Keys and display of a laboratory reader sit on a sloping console, under a bezel. From the console recess's lower left corner, x runs right, y up the slope; h is height above the console (mm).

- Recess: 1.5 deep, 115.4 long in y. The cuvette lid starts at x 208, notched to x 223.8 for a hinge eye.
- Console holes, 3.4: (18,36), (18,80), (192,77), (211.5,111).
- Opening through the recess's floor, for the key board's bosses: about x 40 to 204 from y 20 to 60, and x 40 to 176 from there to y 88.
- Key board, face at h −3.5, holes: (50,29), (50,75), (111,25.5), (164,31), (195,50), (167.5,75).
- Display: 92 x 25, top at h 4, view 82 x 17, centre (114,67).
- Keys 14 x 8: x 83, 101.5, 120 at y 33 and 47. Keys 19 x 8: (62.5,47), (140.5,47), (164.5,47), (188.5,33). Key 19 x 11.5: (140.5,33).
- Keypad film: 174.5 x 74.5 x 0.254, from (32,19.5). Pane beneath: 88 x 23 x 0.5.
- Lid pin: 3 diameter, y 111, h 2.8, from x 217 rightward.
- Ethanol wiping; 600 yearly.

One piece must carry the key board, film, pane and one end of the lid's hinge. Injection moulding in ABS forms all those seats and bosses together.

The face is an arch of 220 mm radius. It rises to 8 mm over the display and falls to 0.5 mm at the front and back edges, so there is hardly a step to trap liquid. The groove between these edges and the recess, up to 1 mm wide and 1.5 mm deep, still holds some and has to be wiped out. With a 2.5 mm skin, the display's upper edge still clears the inside by 0.4 mm.

The film lies in a 0.3 mm recess, and the pane 0.5 mm deeper, so the pane finishes level with the film's seat. Each key opening is about 1.2 mm larger all round than its key, which leaves film free to flex.

Nine 6 mm bosses and the hinge eye take tapping screws from behind, so the front has no screw holes. Six bosses reach down to the board.

The hinge eye has a 3.3 mm bore for the 3 mm pin. It lies across the mould's pull, so a slide forms it.

The model, in FreeCAD:

```python
"""Bezel. The console recess's lower left corner lies at x -184, y 11 here; z is the height h."""

import math
import FreeCAD as App
import Part
from FreeCAD import Vector

PILOT = 2.3


def cos(angle): return math.cos(math.radians(angle))


def tan(angle): return math.tan(math.radians(angle))


def grown(box, by): return box[0] - by, box[1] + by, box[2] - by, box[3] + by


DRAFT = 2
HALF_WIDTH = 290
SLOPE = 20
ARCH_FRONT, ARCH_BACK, ARCH_R, ARCH_H, SKIN, SEAT = 12, 126, 220, 8, 2.5, -1.5
ARCH_MID = (ARCH_FRONT + ARCH_BACK) / 2
BEZEL_LEFT, BEZEL_RIGHT, LID_LEFT, LID_RIGHT = -183.5, 23, 24, 115.5
OVERLAY = (-152, 22.5, 30.5, 105)
OVERLAY_SINK = 0.3
FILM = 0.5
DISPLAY_AT = (-70, 78)
WINDOW = (82, 17)
PANE = [v + k * (size / 2 + 3) for v, size in zip(DISPLAY_AT, WINDOW) for k in (-1, 1)]  # the overlay is bonded over its rim
UPPER_ROW, LOWER_ROW = 58, 44
SMALL_KEY = (14, 8)
WIDE_KEY = (19, 8)
READ_KEY = (19, 11.5)
KEY_GAP = 1.25
KEYS = {(-121.5, UPPER_ROW): WIDE_KEY, **{(x, s): SMALL_KEY for x in (-101, -82.5, -64) for s in (UPPER_ROW, LOWER_ROW)},
        (-43.5, UPPER_ROW): WIDE_KEY, (-19.5, UPPER_ROW): WIDE_KEY, (-43.5, LOWER_ROW): READ_KEY, (4.5, LOWER_ROW): WIDE_KEY}
PANEL_TOP = -3.5
PANEL_SCREWS = [(-134, 40), (-134, 86), (-73, 36.5), (-20, 42), (11, 61), (-16.5, 86)]
HINGE_S = 122
HINGE_H = 2.8
KNUCKLE_R = 4
KNUCKLE_W = 15.5
HINGE_PIN = (3, 20)
BEZEL_SCREWS = [(-166, 47), (-166, 91), (8, 88), (LID_LEFT + 3.5, HINGE_S)]
PIN_ENDS = [LID_LEFT + 9, LID_RIGHT - 9 - HINGE_PIN[1]]
EYE_D = HINGE_PIN[0] + 0.3


def outline(x0, x1, y0, y1, z, r=0):
    """A rectangle at height z, with its corners rounded to r."""
    if not r:
        return Part.makePolygon([Vector(x0, y0, z), Vector(x1, y0, z), Vector(x1, y1, z), Vector(x0, y1, z), Vector(x0, y0, z)])
    corners = [(x0 + r, y0 + r, 180), (x1 - r, y0 + r, 270), (x1 - r, y1 - r, 0), (x0 + r, y1 - r, 90)]
    arcs = [Part.makeCircle(r, Vector(x, y, z), Vector(0, 0, 1), a, a + 90) for x, y, a in corners]
    edges = []
    for i, arc in enumerate(arcs):
        edges += [Part.makeLine(arcs[i - 1].Vertexes[-1].Point, arc.Vertexes[0].Point), arc]
    return Part.Wire(edges)


def block(x0, x1, y0, y1, z0, z1, r=0, taper=0):
    """A rectangle drawn at z0 and extruded to z1."""
    base = outline(x0, x1, y0, y1, z0, r)
    if not taper:
        return Part.Face(base).extrude(Vector(0, 0, z1 - z0))
    inset = (z1 - z0) * tan(taper)
    top = outline(*grown((x0, x1, y0, y1), -inset), z1, r - inset if r else 0)
    return Part.makeLoft([base, top], True, True)


def pillars(d, z0, z1, at, top=None):
    if top:
        return [Part.makeCone(d / 2, top / 2, z1 - z0, Vector(x, y, z0)) for x, y in at]
    return [Part.makeCylinder(d / 2, z1 - z0, Vector(x, y, z0)) for x, y in at]


def fixed_knuckle(x0, x1):
    """Round on top; the front leans back by SLOPE + DRAFT."""
    top = HINGE_H + KNUCKLE_R
    toe = HINGE_S - KNUCKLE_R / cos(SLOPE + DRAFT) - (HINGE_H - SEAT) * tan(SLOPE + DRAFT)
    side = [(toe, SEAT), (HINGE_S + KNUCKLE_R, SEAT), (HINGE_S + KNUCKLE_R - 0.2, top), (toe + (top - SEAT) * tan(SLOPE + DRAFT), top), (toe, SEAT)]
    knuckle = Part.Face(Part.makePolygon([Vector(x0, y, z) for y, z in side])).extrude(Vector(x1 - x0, 0, 0))
    front = [e for e in knuckle.Edges if e.CenterOfMass.z > top - 0.01 and e.CenterOfMass.y < HINGE_S]
    knuckle = knuckle.makeFillet(KNUCKLE_R, front)
    back = [e for e in knuckle.Edges if e.CenterOfMass.z > top - 0.01 and e.CenterOfMass.y > HINGE_S + KNUCKLE_R - 0.3]
    knuckle = knuckle.makeFillet(KNUCKLE_R - 0.3, back)
    # both ends lean in by 1 degree from the seat up
    lean = (top - SEAT) * tan(1)
    ends = [(x0, SEAT), (x1, SEAT), (x1 - lean, top), (x0 + lean, top), (x0, SEAT)]
    wedge = Part.Face(Part.makePolygon([Vector(x, HINGE_S - 10, z) for x, z in ends])).extrude(Vector(0, 20, 0))
    return knuckle.common(wedge).removeSplitter()


def pin_hole(x0, x1, d):
    return Part.makeCylinder(d / 2, x1 - x0, Vector(x0, HINGE_S, HINGE_H), Vector(1, 0, 0))


def arch(sink=0):
    # drawn towards -x, so that the seam lies underneath
    return Part.makeCylinder(ARCH_R - sink, 2 * HALF_WIDTH, Vector(HALF_WIDTH, ARCH_MID, ARCH_H - ARCH_R), Vector(-1, 0, 0))


def arched(box, sink=0, taper=DRAFT):
    return block(*box, SEAT, ARCH_H + 1, taper=taper).common(arch(sink))


def face_openings(z0, z1, taper):
    openings = [(at, (w + 2 * KEY_GAP, h + 2 * KEY_GAP), 1.3) for at, (w, h) in KEYS.items()]
    openings.append((DISPLAY_AT, (WINDOW[0] + 1, WINDOW[1] + 1), 1))
    return [block(x - w / 2, x + w / 2, y - h / 2, y + h / 2, z0, z1, r=r, taper=taper) for (x, y), (w, h), r in openings]


def film(box, sink, t, r=0):
    """A layer that lies on the arch, sink under its face."""
    return block(*box, 0, ARCH_H + 2, r=r).common(arch(sink - t)).cut(arch(sink))


def bezel_outside():
    bezel = arched((BEZEL_LEFT, BEZEL_RIGHT, ARCH_FRONT, ARCH_BACK))
    bezel = bezel.cut(film((OVERLAY[0] - 0.3, BEZEL_RIGHT + 1, OVERLAY[2] - 0.3, OVERLAY[3] + 0.3), OVERLAY_SINK, 1))
    bezel = bezel.cut(film(grown(PANE, 0.3), OVERLAY_SINK + FILM, 1, r=1))
    return bezel.fuse(fixed_knuckle(BEZEL_RIGHT - 0.5, LID_LEFT + KNUCKLE_W)).removeSplitter()


room = arched((BEZEL_LEFT + SKIN, BEZEL_RIGHT - SKIN, ARCH_FRONT + 4, ARCH_BACK - 4), SKIN)
room = room.cut(pillars(6, SEAT, ARCH_H, PANEL_SCREWS + BEZEL_SCREWS, top=6.4))

bezel = bezel_outside().cut(room)
bezel = bezel.fuse(pillars(6, PANEL_TOP, SEAT, PANEL_SCREWS)).removeSplitter()
bezel = bezel.cut(pillars(PILOT, PANEL_TOP, PANEL_TOP + 7.2, PANEL_SCREWS, top=PILOT - 0.15))
bezel = bezel.cut(pillars(PILOT, SEAT, SEAT + 6.2, BEZEL_SCREWS, top=PILOT - 0.15))
bezel = bezel.cut(face_openings(3, ARCH_H + 1, taper=1))
bezel = bezel.cut(pin_hole(PIN_ENDS[0] - 1, LID_LEFT + KNUCKLE_W + 1, EYE_D))

result = bezel.removeSplitter()
Part.show(result)
```
